Behind the spit of a gas grill, fat drips on an area about 430 mm wide and 255 mm deep. Two equal trays cover it, one behind the other at a pitch of 127.5 mm, and each is lifted out by hand. This part is a tray's floor with its front and back walls; separate 1 mm plates close the two ends, 428 mm apart.

The trays lie on level bars. Above them, the shafts of the heater's slide, with the rings on their ends, leave 440 mm of width for lifting a tray out, and its slide blocks, with their screws, pass 74 mm above the bars. A small loose tray reaches 24 mm over the front tray's front edge, 69 mm above the bars; it drains into the front tray and is taken off first. Fat must not run down between the trays. Each should hold 2 litres of hot fat. 600 are needed a year.

The seam between the trays is the problem, so the back wall ends in an 8 mm lip that reaches over the next tray's front wall. The front wall is 43 mm high and the lip's underside is at 44, so the lip passes over the neighbour's wall with 1 mm to spare and drips inside it. Both trays are then the same piece.

Each is 126 mm deep, which leaves 1.5 mm between them at the given pitch. Filled to the front wall it holds about 2.2 litres. At 45 mm overall it stays well under the slide blocks and the small tray.

I fold it from one piece of 1 mm 304. The floor and walls have no seam, and only the ends are left to weld. The lip also stiffens the long back edge.

CAD program (build123d, mm):

```python
"""Rear tray. There are two, and the first one's lip covers the seam. With the spit and the small tray above it taken off and the heater run back, it lifts straight out, and the second is drawn forward after it."""

import math
from build123d import *

X, Y, Z = Vector(1, 0, 0), Vector(0, 1, 0), Vector(0, 0, 1)
BENCH = Location()


def at(origin, z=Z, x=None):
    return Plane(origin, x_dir=x, z_dir=z).location


def pair(middle, half):
    return middle - half, middle + half


THIN = 1
DRIP_TRAYS = {"rear": (300, 730, 558, 684, 45), "side": (572, 732, 380, 556, 45), "strip": (226, 766, 351, 378, 24), "left": (310, 436, 371, 582, 20)}  # x, y and height; all lie loose
REAR_TRAY_LIP = 8


def outline(*corners):
    """A polygon; a corner (u, v, r) is rounded."""
    with BuildSketch() as s:
        Polygon(*[c[:2] for c in corners], align=None)
        for u, v, r in (c for c in corners if len(c) == 3):
            fillet(s.vertices().sort_by_distance((u, v, 0))[0], r)
    return s.sketch


def bend_radius(t):
    return t if t < 3 else math.ceil(2.5 * t) / 2


def folded(t, *corners):
    """The section of a folded sheet: one face runs through the corners, and the metal lies to its left."""
    points, r = [Vector(c) for c in corners], bend_radius(t)
    ways = [(b - a).normalized() for a, b in zip(points, points[1:])]
    face, back = [], []
    for point, before, after in zip(points, [ways[0], *ways], [*ways, ways[-1]]):
        turn, other = before.cross(after).Z, point + Z.cross(before + after) * (t / (1 + before.dot(after)))
        radii = ((), ()) if abs(turn) < 1e-9 else ((r + t,), (r,)) if turn > 0 else ((r,), (r + t,))
        face.append((point.X, point.Y, *radii[0]))
        back.append((other.X, other.Y, *radii[1]))
    return outline(*face, *back[::-1])


def pad(axis, start, end, sketch, mode=Mode.ADD, frame=BENCH):
    """Extrudes a sketch along x (drawn in y, z), y (in x, z) or z (in x, y)."""
    plane, way = {"x": (Plane.YZ, X), "y": (Plane.XZ, Y), "z": (Plane.XY, Z)}[axis]
    extrude(frame * Pos(way * start) * plane.location * sketch, amount=end - start, dir=(frame * at((0, 0, 0), way)).z_axis.direction, mode=mode)


def tray_size(which):
    x0, x1, y0, y1, high = DRIP_TRAYS[which]
    return x1 - x0, y1 - y0, high


w, d, high = tray_size("rear")
with BuildPart() as p:
    pad("x", *pair(0, w / 2 - THIN), folded(THIN, (-d / 2, high - 2), (-d / 2, 0), (d / 2, 0), (d / 2, high - THIN), (d / 2 + REAR_TRAY_LIP, high - THIN)))

result = p.part
```
